An upright plate carries the spindle of a pipe-turning headstock, sixty a year. Measured from the top of the base it is welded to, and from the centreline, the spindle's axis is 545.2 mm up. The bearing housing has a 180 mm body that passes through the plate and a 225 mm flange, 18 mm thick, that bears on its front with six M10 x 30 screws on a 204 mm circle. Two 9.5 mm ribs meet its back 150 mm to each side, from 330 to 650 mm up. A hood of 1.9 mm sheet, 400 mm wide and 695.2 mm high outside with 45 mm bevels at the top corners, drops over it and is held by M5 screws at 50, 330 and 610 mm on each side. Pipe and chuck press down with 2 kN, 175 mm ahead of its front; a drive gear 277 mm behind that pushes 2.7 kN sideways and 1 kN up.

The gear tilts the housing sideways with 2.7 x 277 = 748 N m; pipe and gear together tilt it downward with 2 x 175 + 1 x 277 = 627, which makes 976 in all. Six screws on a 204 mm circle share it with at most 2 x 976 / (6 x 0.102) = 3.2 kN each, so M10 is ample and the plate's thickness follows from its threads. At 12.7 mm it takes the 12 mm that the screws have left after the flange, and its edge is thick enough for the hood's M5 threads, 11 mm deep.

The outline is cut by laser from S235 and stays 0.3 mm inside the hood all round, so a welded hood still drops on. The hole is 180.6 mm: the housing isn't located by it, only clamped by its flange, so a laser edge is good enough and nothing has to be bored after welding. The threads are drilled and tapped in a jig. The laser leaves the edges of the outer face sharp, and hands meet them when the hood is off, so a chamfer of 0.3 mm breaks them along that face's sides, bevels and top.

The model, in CadQuery:

```python
"""Headstock front, drawn flat: x from the centreline, y up from the top of the base, z from the outer face to the back."""

import math
import cadquery as cq

SHEET = 1.9
BEND_R = 2
PLATE_3 = 3.04
PLATE_13 = 12.7
BAR_16 = 15.875
BAR_19 = 19.05
PITCH = {5: 0.8, 10: 1.5}
POINT = 0.3  # length of a 118 degree drill point, in diameters
COVER_PLAY = 0.3  # to each side, between a welded cover and what it drops over
EDGE_BREAK = 0.3  # on the cut edges of sheet and plate that a hand meets
SHIM_T = BAR_19 - BAR_16
AXIS_Z = 700
BASE_TOP = 120
DECK_TOP = BASE_TOP + PLATE_3
HEAD_W = 400
HEAD_TOP = 850
HEAD_BEVEL = 45
HEAD_PAD_TOP = DECK_TOP + BAR_16
HEAD_BASE_Z = HEAD_PAD_TOP + SHIM_T
HEAD_FLOOR = HEAD_BASE_Z + PLATE_13
HOOD_H = HEAD_TOP - HEAD_FLOOR
HEAD_AXIS = AXIS_Z - HEAD_FLOOR
HOOD_SCREW_V = (50, 330, 610)
CARTRIDGE_D = 180
CARTRIDGE_CIRCLE = 204


def tapped(size, depth):
    """The room of a blind thread of that depth, from the origin along -x."""
    lead = PITCH[size]
    d = round(size - lead, 1)
    end = depth + 2.5 * lead
    return (
        cq.Workplane("XY")
        .polyline([(0, 0), (0, size / 2), (-depth, size / 2), (-depth, d / 2), (-end, d / 2), (-end - POINT * d, 0)])
        .close()
        .revolve(360, (0, 0, 0), (1, 0, 0))
    )


INSET = SHEET + COVER_PLAY  # from the skin of the hood to the edge of the plate
HEAD_HALF = HEAD_W / 2 - INSET
BEVEL = HEAD_BEVEL - INSET * (2 - math.sqrt(2))

front = (
    cq.Workplane("XY")
    .box(2 * HEAD_HALF, HOOD_H - INSET, PLATE_13, centered=(True, False, False))
    .edges("|Z and >Y")
    .chamfer(BEVEL)
    .edges("|Z and (not <Y)")
    .fillet(BEND_R + SHEET - INSET)
    .faces("<Z")
    .edges("not <Y")
    .chamfer(EDGE_BREAK)  # all but the foot, which is welded
)

# the cartridge's bore and its ring of M10 threads
front = (
    front.faces(">Z")
    .workplane(origin=(0, HEAD_AXIS, PLATE_13))
    .hole(CARTRIDGE_D + 2 * 0.3)
    .polarArray(CARTRIDGE_CIRCLE / 2, 90, 360, 6)
    .hole(10)
)

# M5 threads for the hood, in both sides
for v in HOOD_SCREW_V:
    screw = tapped(5, 11).translate((HEAD_HALF, v, PLATE_13 / 2))
    front = front.cut(screw).cut(screw.mirror("YZ"))

result = front
```
